- Job: shut the end of a drone's parachute bay, and come off when the parachute is fired.
- Datum: the bay's end face, with its middle as the origin; depth runs into the bay.
- Bay: ten-sided tube, 31 mm wide and 48 high outside, walls 1.2 mm. The top flat is 7 mm wide and the bottom one 11. The bay is widest 2 mm below its middle; from there its sides lean in by 10 degrees, upward and downward, and facets at 45 degrees join them to the flats.
- Catch points: a bead on the roof and one on the floor, each at least 6 mm wide. Their crests are 22.35 mm from the middle, at 6.3 to 6.8 mm depth; the surfaces beside them are at 22.8.
- Inside: a spring-driven sled, which a latch holds until the parachute is fired, then pushes outward with 15 N. At rest its runners end 1 mm outside the end face, and folded cloth fills up to 1.8 mm outside.
- It must stay shut in flight and handling, and open at about 6 N.
- Rain and dew outside.
- Quantity: 60,000 a year.

A latch of its own would be one more thing to fail, so the hatch simply snaps in and the sled pushes it off. It is one PC-ABS injection moulding, 3 mm deep, hollowed to a 1.2 mm face so that runners and cloth fit behind it.

Two tongues, 4.4 mm wide and 1 mm thick, reach 9 mm into the bay. Each ends in a barb that stands 22.72 mm from the middle and so overlaps the bead by 0.37 mm. Passing it strains the root by about 1.5 × 1 × 0.37 / 7.4² = 1.0%, which PC-ABS bears.

The barb's holding face slopes at about 33 degrees instead of standing square, so a straight push releases it. I aim at 6 N, well under the sled's 15 N; samples must confirm that. Two short side tongues centre the hatch between the bay's walls. A slide in the mould forms each barb.

CAD program (build123d, mm):

```python
"""Parachute hatch. Snaps into the end of the parachute bay, and lets go at about 6 N."""

import math
from build123d import *

PART = 65.5  # height of the bay's widest line in the drone; POD_MID is that of its middle
WALL = 1.2
LEAN = 10  # of the bay's sides, in degrees
POD_X = 95
POD_TOP = [(-POD_X, 15.5, 26, 3.5), (POD_X, 15.5, 26, 3.5)]
POD_LOW = [(-POD_X, 15.5, 22, 5.5), (POD_X, 15.5, 22, 5.5)]
POD_MID = 67.5
END_CAP_T = 3
CORNERS = {"front left": (-1, -1), "front right": (1, -1), "rear right": (1, 1), "rear left": (-1, 1)}
CATCH = [(-2, 21.3), (9, 21.42), (9, 22.1), (7.7, 22.72), (7.4, 22.72), (6.75, 22.3), (-2, 22.3)]
CATCH_W = 4.4


def tan(degrees):
    return math.tan(math.radians(degrees))


def four(x, y):
    return [(sx * x, sy * y) for sx, sy in CORNERS.values()]


def faceted(rings, radius=0):
    """A solid of flat faces through rings of points; the edges that run from ring to ring are rounded."""
    sides = [[a[k - 1], a[k], b[k], b[k - 1]] for a, b in zip(rings, rings[1:]) for k in range(len(a))]
    solid = Solid(Shell([Face(Wire.make_polygon(points)) for points in (rings[0], *sides, rings[-1])])).fix()
    middles = [(Vector(side[1]) + Vector(side[2])) / 2 for side in sides]
    return solid.fillet(radius, [e for e in solid.edges() if any((e @ 0.5 - m).length < 0.001 for m in middles)]) if radius else solid


def rib(length, width, root, tip, at=(0, 0), draft=0.6, radius=0):
    """A rib or pocket along z: length by width at its tip, larger toward its root."""
    grown = ((root, abs(tip - root) * tan(draft)), (tip, 0))
    return faceted([[(at[0] + x, at[1] + y, z) for x, y in four(length / 2 + g, width / 2 + g)] for z, g in grown], radius)


def limb_points(half, high, flat, inset=0, past=0):
    """The six corners of the upper or lower half of the bay's section: leaning sides, facets at 45 degrees, a flat."""
    half, high, flat = half - inset / math.cos(math.radians(LEAN)), high - inset, flat - inset * tan(22.5)
    knee = (flat + high - half) / (1 - tan(LEAN))
    right = [(half + past * tan(LEAN), -past), (half - knee * tan(LEAN), knee), (flat, high)]
    return right + [(-y, z) for y, z in reversed(right)]


def pod_outline(inset, z):
    top = [(y, PART - POD_MID + h, z) for y, h in limb_points(*POD_TOP[0][1:], inset)]
    low = [(-y, PART - POD_MID - h, z) for y, h in limb_points(*POD_LOW[0][1:], inset)]
    return top + low[1:-1]


def pod_cover():
    """Closes the bay; z points out of it, from its end face."""
    with BuildPart() as p:
        add(faceted([pod_outline(0, 0), pod_outline(0.05, END_CAP_T)], 1.3))
        chamfer(p.faces().sort_by(Axis.Z)[-1].edges(), 1)
        add(faceted([pod_outline(2.4, 0), pod_outline(2.45, END_CAP_T - WALL)], 1.3), mode=Mode.SUBTRACT)
        with Locations(*[Pos(s * 12.5, 4) * Rot(0, 0, s * LEAN) for s in (-1, 1)]):  # tongues
            add(rib(1.05, 7, END_CAP_T - WALL, -1.4, draft=1))
    return p.part


with BuildPart() as p:
    with BuildSketch(Plane.YZ):  # catches
        Polygon(*[(high, -depth) for depth, high in CATCH], align=None)
        mirror(about=Plane.YZ)
    extrude(amount=CATCH_W, both=True)
    add(rib(CATCH_W, 50, END_CAP_T, -10), mode=Mode.INTERSECT)
    add(pod_cover())

result = p.part
```
